Behind the ranging module of our desktop robot hand we need something that ties it to the base deck.

The datum is the deck's top, on the centreline. The module's board stands upright, and 3 mm spacers behind it give the face to mount against. Two M2 screws come through there, 12 mm above the deck and 20.5 mm to each side of the centreline. The deck is 5 mm thick and can be drilled where you like behind that face.

The module's plug and lead come off the back of the board from about 25 mm above the deck upward, so stay below that. Pupils will poke the sensor's eyes, 20.5 mm above the deck, with up to 10 N. Dry indoor use. The yearly need is 400.

Two screws 41 mm apart and a foot on the deck make a T with one bend. I cut it from 1.5 mm stainless sheet by laser and fold the foot back on the brake, so no tool has to be made.

The bar is 48 mm long and 6 mm high, centred on the screws, and leaves 1.8 mm above and below their 2.4 mm holes. Its top is 15 mm above the deck, clear of the plug. The stem and foot are 20 mm wide.

A 10 N poke at 20.5 mm height bends the stem with 205 N mm. Its section modulus is 20 x 1.5² / 6 = 7.5 mm³, so the stress is 27 MPa, far below the steel's yield.

The foot is 13 mm long and takes two M3 screws, 11 mm apart so that it can't swivel. Their holes start 3.7 mm beyond the bend, whose inner radius is 1.5 mm, so folding doesn't pull them oval.

The part in OpenSCAD (millimetres):

```openscad
// Sensor bracket. The foot lies on z = 0 and points to +y; the upright's front is y = 0.

$fn = 96;
eps = 0.01;

STRIP = 1.5;
CLEAR_2 = 2.4;
CLEAR_3 = 3.6;
SENSOR_Z = 20.5;
RANGER_HOLES = [for (x = [-20.5, 20.5], y = [-8.5, 8.5]) [x, y]];
BRACKET_HALF = 24;
BRACKET_STEM = 20;
BRACKET_BAR = 6;
BRACKET_FOOT = 13;
BRACKET_BEND = STRIP;
BRACKET_HOLES = [[-5.5, 8.5], [5.5, 8.5]];
BRACKET_HOLE_Z = SENSOR_Z + RANGER_HOLES[0][1];

top = BRACKET_HOLE_Z + BRACKET_BAR / 2;

function arc(c, r, from, to, n = 24) =
    [for (i = [0:n]) let (a = from + (to - from) * i / n) c + r * [cos(a), sin(a)]];

module section() {
    outer = BRACKET_BEND + STRIP;
    centre = [outer, outer];
    polygon(concat(
        arc(centre, outer, 180, 270),
        [[BRACKET_FOOT, 0], [BRACKET_FOOT, STRIP]],
        arc(centre, BRACKET_BEND, 270, 180),
        [[STRIP, top], [0, top]]
    ));
}

module bar() {
    difference() {
        hull()
            for (side = [-1, 1])
                translate([side * (BRACKET_HALF - BRACKET_BAR / 2), BRACKET_HOLE_Z])
                    circle(d = BRACKET_BAR);
        for (i = [0, 2])
            translate([RANGER_HOLES[i][0], BRACKET_HOLE_Z])
                circle(d = CLEAR_2);
    }
}

module bracket() {
    difference() {
        union() {
            rotate([90, 0, 90])
                linear_extrude(BRACKET_STEM, center = true)
                    section();
            translate([0, STRIP, 0])
                rotate([90, 0, 0])
                    linear_extrude(STRIP)
                        bar();
        }
        for (p = BRACKET_HOLES)
            translate([p[0], p[1], -eps])
                cylinder(d = CLEAR_3, h = STRIP + 2 * eps);
    }
}

bracket();
```
